We need 8,000 a year of a coloured cover for the rear body of a hinged robotic mower, lying in a 2.8 mm deep recess of the rear shell and continuing its supplied outer surface, which peaks about 235 mm above the lawn. With x forward from the front axle, y left and z up from the lawn, the shell has a round opening, 129 mm across, at x -490 for the steering pivot, and a charging tongue behind it, x -651 to -572 and y ±46, that must stay clear. The recess reaches from x -623 to -357 and y ±190, with six seats at (-520, ±156, 216), (-455, ±156, 216) and (-400, ±56, 169.5); the cover carries only knocks, sun and rain.

The pivot's opening and the charging tongue leave no room for a full lid, so the cover is a horseshoe: a bridge in front of the pivot and a leg over each wheel, open at the back.

It is moulded in ASA, for the sun, with a 2.4 mm wall that stays 0.4 mm clear of the recess's floor. Its round cut-out is 3 mm wider than the shell's opening, so the shell's edge frames it and small errors don't show.

Six bosses rest on the seats and take screws from below, so the top stays closed. The surface lies closest to its seats over the middle pair, at x -455: about 11.5 mm, which leaves little depth for a thread. I therefore use 3.5 mm screws with holes only 8.2 mm deep, the same at all six. The whole piece opens straight up and down, without slides.

CAD program (build123d, mm):

```python
"""Rear cover."""

import math
from functools import cache
from build123d import *

STEER_X = -490  # rear axle and steering axis
COVER_WALL = 2.4
DRAFT = 1
PILOT_SHORT = 2.8
PILOT_M = 3.3
CUT = Mode.SUBTRACT
KEEP = Mode.INTERSECT


def tan(degrees):
    return math.tan(math.radians(degrees))


def both(points):
    """The points and their mirror images in the middle plane; of half an outline, the whole."""
    return [*points, *((p[0], -p[1], *p[2:]) for p in reversed(points))]


def sunk(net, depth, closed):
    """The control net of a surface, moved inward by depth. Its end rings stay flat: they move in if closed, or else out."""
    rows, n, moved = len(net), len(net[0]), []
    facing = [[(net[i + 1][(j + 1) % n] - net[i][j]).cross(net[i][(j + 1) % n] - net[i + 1][j]).normalized() for j in range(n)] for i in range(rows - 1)]
    middle = sum(net[1], Vector()) / n
    inward = 1 if sum(f.dot(middle - p) for f, p in zip(facing[0], net[1])) > 0 else -1
    for i, ring in enumerate(net):
        moved.append([])
        for j, p in enumerate(ring):
            near = [facing[k][m] * inward for k in (i - 1, i) if 0 <= k < rows - 1 for m in (j - 1, j)]
            way = sum(near, Vector()).normalized()
            moved[i].append(p + way * (depth / math.sqrt(sum(way.dot(f) for f in near) / len(near))))
    for i, other, shut in ((0, 1, closed[0]), (-1, -2, closed[1])):
        axis = sum((a.cross(b) for a, b in zip(net[i], net[i][1:] + net[i][:1])), Vector()).normalized()
        axis *= math.copysign(1, axis.dot(sum(net[-1 - i], Vector()) - sum(net[i], Vector())))
        level = axis.dot(net[i][0]) + (depth if shut else -depth)
        moved[i] = [p + axis * (level - axis.dot(p)) for p in moved[i]]
    return moved


@cache
def skin(form, depth=0):
    """A smooth, symmetric body, or the room inside it at a depth. form: (ribs, softness of each rib, softness of each ring, closed ends).
    A rib is a line of control points on the left half; equal places on all ribs make a ring. A small softness gives a crease."""
    ribs, round_soft, along_soft, closed = form
    net = [[Vector(p) for p in both(ring)] for ring in zip(*ribs)]
    net = sunk(net, depth, closed) if depth else net
    round_soft, along_soft = (*round_soft, *round_soft[::-1]), (0, *along_soft, 0)

    def span(points, soft, k):
        mix = lambda m: (points[k] * soft[m] + points[m] * soft[k]) / (soft[k] + soft[m])
        return [mix(k - 1), points[k], mix((k + 1) % len(points))]

    arcs = [[span(ring, round_soft, j) for j in range(len(round_soft))] for ring in net]
    faces = [Face.make_bezier_surface([span([ring[j][m] for ring in arcs], along_soft, i) for m in range(3)])
             for i in range(1, len(net) - 1) for j in range(len(round_soft))]
    ends = [Face(Wire([Edge.make_bezier(*arc) for arc in ring])) for ring in (arcs[0], arcs[-1])]
    return Solid(Shell(faces + ends))


def outline(points, grow=0):
    """Corners (u, v) or (u, v, radius) of a rounded polygon, moved outward by grow."""
    corners = [Vector(p[0], p[1]) for p in points]
    turn = math.copysign(1, sum(a.cross(b).Z for a, b in zip(corners, corners[1:] + corners[:1])))
    grown = []
    for k, p in enumerate(points):
        a, b = (corners[k] - corners[k - 1]).normalized(), (corners[(k + 1) % len(points)] - corners[k]).normalized()
        c = corners[k] + Vector(a.Y + b.Y, -a.X - b.X) * (turn * grow / (1 + a.dot(b)))
        r = p[2] if len(p) > 2 else 0
        grown.append((c.X, c.Y, r and max(r + grow * math.copysign(1, a.cross(b).Z * turn), 0.3)))
    return grown


def wire(points, grow=0):
    """A rounded polygon. A radius too large for its corner runs to the middle of the shorter side."""
    points, ends, edges = outline(points, grow), [], []
    for k, (u, v, r) in enumerate(points):
        c = Vector(u, v)
        a, b = (Vector(*points[m % len(points)][:2]) - c for m in (k - 1, k + 1))
        half = math.radians(a.get_angle(b)) / 2
        r = min(r, 0.48 * min(a.length, b.length) * math.tan(half))
        a, b = a.normalized(), b.normalized()
        ends.append((c + a * (r / math.tan(half)), c + (a + b).normalized() * (r / math.sin(half) - r), c + b * (r / math.tan(half))) if r else (c, None, c))
    for (a, m, b), after in zip(ends, ends[1:] + ends[:1]):
        if m is not None:
            edges.append(Edge.make_three_point_arc(a, m, b))
        edges.append(Edge.make_line(b, after[0]))
    return Wire(edges)


def prism(points, start, end, plane=Plane.XY, grow=0, draft=0):
    """A rounded polygon on a plane, extruded from start to end along its normal; with draft it narrows toward end."""
    first = plane * Pos(0, 0, start) * wire(points, grow)
    if not draft:
        return Solid.extrude(Face(first), plane.z_dir * (end - start))
    return Solid.make_loft([first, plane * Pos(0, 0, end) * wire(points, grow - abs(end - start) * tan(draft))], ruled=True)


def pin(x, y, start, end, d, draft=DRAFT, plane=Plane.XY):
    """A round boss or core pin, d across at start, that narrows toward end."""
    length = abs(end - start)
    at = Plane(plane.from_local_coords((x, y, start)), x_dir=plane.x_dir, z_dir=plane.z_dir * (1 if end > start else -1))
    return Solid.make_cone(d / 2, d / 2 - length * tan(draft), length, at) if draft else Solid.make_cylinder(d / 2, length, at)


def boss(x, y, start, end, d, draft=DRAFT, plane=Plane.XY):
    """The same, given by its size at the free end."""
    return pin(x, y, start, end, d + 2 * abs(end - start) * tan(draft), draft, plane)


REAR_FORM = ((
    ((-663, 36, 48), (-662, 36, 96), (-661, 36, 104), (-659, 36, 160), (-652, 36, 191), (-636, 36, 195), (-620, 32, 197), (-590, 28, 200), (-556, 22, 203), (-515, 10, 190)),
    ((-657, 104, 48), (-656, 104, 96), (-655, 104, 104), (-652, 103, 160), (-645, 100, 190), (-630, 96, 195), (-616, 86, 197), (-588, 70, 200), (-552, 48, 203), (-513, 18, 190)),
    ((-638, 153, 48), (-637, 152, 96), (-636, 151, 104), (-633, 149, 160), (-627, 145, 192), (-617, 140, 203), (-604, 122, 206), (-578, 94, 200), (-544, 62, 203), (-510, 23, 190)),
    ((-597, 194, 48), (-596, 193, 96), (-596, 192, 104), (-594, 190, 160), (-587, 185, 203), (-580, 173, 220), (-574, 150, 224), (-556, 108, 200), (-530, 70, 203), (-504, 26, 190)),
    ((-540, 212, 48), (-540, 211, 96), (-540, 210, 104), (-540, 208, 170), (-540, 202, 217), (-538, 188, 230), (-536, 158, 234), (-526, 114, 200), (-512, 74, 203), (-497, 28, 190)),
    ((-480, 220, 48), (-480, 219, 96), (-480, 218, 104), (-480, 215, 170), (-480, 207, 222), (-480, 188, 233), (-480, 160, 236), (-482, 114, 198), (-486, 75, 202), (-488, 28, 190)),
    ((-425, 215, 48), (-425, 214, 96), (-425, 213, 104), (-425, 211, 165), (-427, 204, 214), (-428, 186, 226), (-430, 158, 229), (-440, 112, 192), (-462, 72, 201), (-481, 26, 190)),
    ((-382, 204, 48), (-383, 203, 96), (-383, 202, 104), (-384, 200, 152), (-392, 195, 190), (-394, 181, 206), (-397, 155, 208), (-410, 108, 184), (-444, 64, 199), (-475, 23, 190)),
    ((-360, 163, 48), (-361, 162, 96), (-364, 162, 104), (-365, 162, 146), (-369, 162, 162), (-376, 156, 178), (-381, 142, 184), (-396, 96, 180), (-433, 54, 198), (-471, 19, 190)),
    ((-328, 146, 48), (-329, 145, 96), (-341, 138, 104), (-343, 137, 144), (-357, 134, 160), (-366, 126, 172), (-375, 108, 176), (-391, 74, 180), (-426, 40, 197), (-468, 14, 190)),
    ((-318, 50, 48), (-319, 50, 96), (-333, 50, 104), (-336, 50, 144), (-352, 48, 163), (-361, 46, 172), (-371, 40, 176), (-388, 28, 180), (-422, 16, 197), (-466, 6, 190)),
), (3, 3, 3, 2, 3, 3, 3, 2, 2, 2, 4), (1, 1, 2, 2, 2, 2, 3, 3), (False, True))


def cover_bosses(places):
    return [boss(x, y, 300, z, 7.6, 0.6) for x, y, z in places]


def cover_pilots(places, depth=11.6, pilot=PILOT_M):
    return [pin(x, y, z - 1, z + depth, pilot + 0.1, 0.5) for x, y, z in places]


REAR_COVER = both([(-357, 50, 200), (-360, 126, 40), (-373, 154, 8), (-402, 174, 60), (-472, 174, 8), (-488, 190, 8), (-543, 190, 3), (-552, 176, 3), (-594, 164, 40), (-623, 116, 6), (-612, 92, 6), (-550, 78, 60), (-505, 50)])
NECK_D = 128  # nominal opening round the steering pivot; the shell's is cut 1 mm wider, the cover's 4 mm
REAR_COVER_SCREWS = both([(-520, 156, 216), (-455, 156, 216), (-400, 56, 169.5)])

with BuildPart() as cover:
    add(skin(REAR_FORM))
    add(prism(REAR_COVER, 300, 156, draft=1), mode=KEEP)
    add(skin(REAR_FORM, COVER_WALL) - cover_bosses(REAR_COVER_SCREWS), mode=CUT)
    add([pin(STEER_X, 0, 240, 160, NECK_D + 4), *cover_pilots(REAR_COVER_SCREWS, 8.2, PILOT_SHORT)], mode=CUT)

result = cover.part
```
